A pool robot's dirt tray hangs from its upper hull by one latch on each flank, worked by wet fingers. Datum: robot centre, floor at z 0, x outward, mm.

The hull offers notches for trunnions of 3.6 at x 149.2, z 75.5, from y ±33 out to ±36.6. Behind the latch the hull has a flat at x 146.5 up to z 71; above that it steps back to x 142.5, which leaves the latch's top room to swing in. The tray's lip is 54 wide, has its underside at z 48, and lies between x 149.9 and 152, with a hollow behind it. Above the lip the tray slopes inward to x 146.4 at z 64.6. The trim round the latch leaves an opening 65.8 wide, up to z 84.7 at the face.

Lifting the full robot puts up to 40 N on each latch. It must not open by itself, must click shut, and must let the hull be lowered onto the tray with the latch hanging. Chlorinated water and sun. Needed: 100,000 a year, two per robot.

Weight should hold this latch shut, not open it. A rigid ledge goes under the tray's lip, which lies 0.7 to 2.8 mm outside the pivot, so the load turns the latch inward. The ledge's bevelled edge rides down the tray's slope and swings the latch out when the hull is lowered.

The click comes from a separate spring, so the carrying ledge stays stiff. The middle of the ledge is cut free as a hook, 2.5 mm thick, with a barb that stands up 0.7 mm behind the lip. At 18.5 mm from its root this strains it by 1.5 x 2.5 x 0.7 / 18.5² = 0.8 %, which acetal stands again and again.

The trunnions are moulded on. Each takes 20 N about 2 mm from the cheek, or some 9 MPa.

The 2.5 mm face runs down past the ledge to z 41 and gives the fingers a hold. Injection moulding with slides makes it all in one piece.

CAD program (FreeCAD, mm):

```python
"""Latch."""

import math
import FreeCAD as App
import Part
from FreeCAD import Vector

SEAM = 65
LATCH_HALF, LATCH_LOW, LATCH_TOP, LATCH_WALL, LATCH_CURVE, LATCH_FACE = 32.5, 41, 85, 2.5, 215, 160.5
LATCH_X = 149.2
LATCH_Z = 75.5
LATCH_PIN = 3.6
LATCH_NOSE = 10.3
BAY_X = 146.5
LIP_X = 149.9
LEDGE_X = 147.4
LEDGE_PLAY = 0.15
HOOK_HALF = 11
HOOK_BACK = 152.6
HOOK_BARB = 0.85
BARB_Y = (5.5, 9.5)
CEILING = 48


def slope(angle):
    return math.tan(math.radians(angle))


def polar(radius, angle):
    return radius * math.cos(math.radians(angle)), radius * math.sin(math.radians(angle))


def rib(x, y, z0, z1, draft=0.6):
    """A rib or pocket that spans x and y at z0 and narrows toward z1, above it, by its draft."""
    wide, deep, high = max(x) - min(x), max(y) - min(y), z1 - z0
    lean = high * slope(draft)
    wedge = Part.makeWedge(0, 0, 0, lean, lean, wide, high, deep, deep - lean, wide - lean)
    wedge.Placement = App.Placement(Vector(min(x), max(y), z0), App.Rotation(Vector(1, 0, 0), 90))
    return wedge


def span(middle, half):
    return middle - half, middle + half


def section(points, y=0):
    """A flat face through points in x and z."""
    corners = [Vector(x, y, z) for x, z in points]
    return Part.Face(Part.makePolygon([*corners, corners[0]]))


def plate(points, y0, y1):
    """A section in x and z that runs from y0 to y1."""
    return section(points, y0).extrude(Vector(0, y1 - y0, 0))


def latch_skin(wall):
    """The latch's face in section, so far inside it, from its lower edge to its curled top."""
    nose = [Vector(LATCH_X + x, 0, LATCH_Z + z) for x, z in (polar(LATCH_NOSE - wall, angle) for angle in (6, 32, 58))]
    front = Part.BSplineCurve()
    front.interpolate(
        Points=[Vector(LATCH_FACE + 0.2 - wall, 0, LATCH_LOW - 2), Vector(LATCH_FACE - wall, 0, SEAM - 5), nose[0]],
        InitialTangent=Vector(-slope(1), 0, 1),
        FinalTangent=Vector(-slope(6), 0, 1),
    )
    return [front.toShape(), Part.Arc(*nose).toShape()]


def skin_ends(skin):
    return skin[0].Vertexes[0].Point, skin[1].Vertexes[-1].Point


def round_latch(face, half=15):
    centre, axis = Vector(LATCH_FACE - LATCH_CURVE, 0, 0), Vector(0, 0, 1)
    return face.rotated(centre, axis, -half).revolve(centre, axis, 2 * half)


def latch_body(wall):
    """All that lies behind the latch's face by more than wall."""
    skin = latch_skin(wall)
    low, top = skin_ends(skin)
    back = Part.makePolygon([top, Vector(130, 0, top.z), Vector(130, 0, low.z), low])
    return round_latch(Part.Face(Part.Wire([*skin, *back.Edges])))


def rounded_outline(x, half, radius=4.5):
    """The latch's outline across x, with round corners."""
    y, low, top = half - radius, LATCH_LOW + radius, LATCH_TOP - radius
    arcs = []
    for cy, cz, turn in ((y, top, 0), (-y, top, 90), (-y, low, 180), (y, low, 270)):
        points = [polar(radius, turn + angle) for angle in (0, 45, 90)]
        arcs.append(Part.Arc(*[Vector(x, cy + a, cz + b) for a, b in points]).toShape())
    outline = []
    for arc, following in zip(arcs, arcs[1:] + arcs[:1]):
        outline += [arc, Part.makeLine(arc.Vertexes[-1].Point, following.Vertexes[0].Point)]
    return Part.Wire(outline)


outer, inner = latch_skin(0), latch_skin(LATCH_WALL)
heel, top, low = BAY_X + 0.2, CEILING - LEDGE_PLAY, CEILING - LEDGE_PLAY - LATCH_WALL  # the cheeks' heels stop a free latch against the shell

# carries the tray; its bevel rides down the tray's catch as the top is lowered
ledge = plate(
    [(LEDGE_X, top - 0.9), (LEDGE_X + 1.6, low), (LATCH_FACE, low - 0.12), (LATCH_FACE, top + 0.08), (LEDGE_X + 0.85, top - 0.04)],
    *span(0, LATCH_HALF - 1.5),
)
ledge = ledge.common(latch_body(1))
# frees the middle of the ledge as a sprung hook
gap = rib((HOOK_BACK, LATCH_FACE), span(0, HOOK_HALF), low - 1, top + 1)
slot = Part.makeBox(LATCH_FACE - LEDGE_X + 1, HOOK_HALF - BARB_Y[1], top - low + 2, Vector(LEDGE_X - 1, BARB_Y[1], low - 1))
gap = gap.fuse(slot).common(latch_body(LATCH_WALL))
ledge = ledge.cut(gap)
# its barb, behind the tray's lip
barb = plate(
    [(LEDGE_X, top - 0.9), (LIP_X + 0.1, top - 0.9), (LIP_X + 0.1, top - 0.05), (LIP_X - 0.75, top + HOOK_BARB), (LIP_X - 1.05, top + HOOK_BARB)],
    *BARB_Y,
)
ledge = ledge.fuse(barb).removeSplitter()

cheeks = plate(
    [(heel, LATCH_Z + 1.5), (heel, CEILING), (LEDGE_X + 1.2, low - 0.3), (LATCH_FACE, low - 0.5), (LATCH_FACE, LATCH_Z + 8), (LATCH_X + 2.5, LATCH_Z + 8)],
    *span(0, LATCH_HALF + 1),
)
cheeks = cheeks.common(latch_body(1))
# the pocket between the cheeks narrows along x
pocket = rib(span(0, LATCH_HALF - 2.2), (LATCH_LOW, 90), 145, 165)
cheeks = cheeks.cut(pocket.rotated(Vector(0, 0, 0), Vector(1, 1, 1), 120))

(outer_low, outer_top), (inner_low, inner_top) = skin_ends(outer), skin_ends(inner)
latch = round_latch(Part.Face(Part.Wire([*outer, Part.makeLine(outer_top, inner_top), inner[1], inner[0], Part.makeLine(inner_low, outer_low)])))
latch = latch.fuse(cheeks).removeSplitter()
# the cheeks' roots
roots = [
    e for e in latch.Edges
    if e.Length > 5
    and LATCH_HALF - 3 < abs(e.CenterOfMass.y) < LATCH_HALF
    and e.CenterOfMass.x > LATCH_X + 2
    and e.CenterOfMass.z > CEILING
]
latch = latch.makeFillet(LATCH_WALL / 2, roots)
latch = latch.fuse(ledge).removeSplitter()
outline = Part.makeLoft([rounded_outline(140, LATCH_HALF - 0.25), rounded_outline(165, LATCH_HALF + 0.05)], True, True)
latch = latch.common(outline)
groove = section([(LATCH_FACE + x, SEAM + 1 + z) for x, z in ((0.5, -0.6), (0.5, 0.6), (-0.8, 0.3), (-0.8, -0.3))])
latch = latch.cut(round_latch(groove))
for side in (-1, 1):
    pin = Part.makeCylinder(LATCH_PIN / 2, 5.3, Vector(LATCH_X, side * (LATCH_HALF - 1.5), LATCH_Z), Vector(0, side, 0))
    latch = latch.fuse(pin)

result = latch.removeSplitter()
Part.show(result)
```
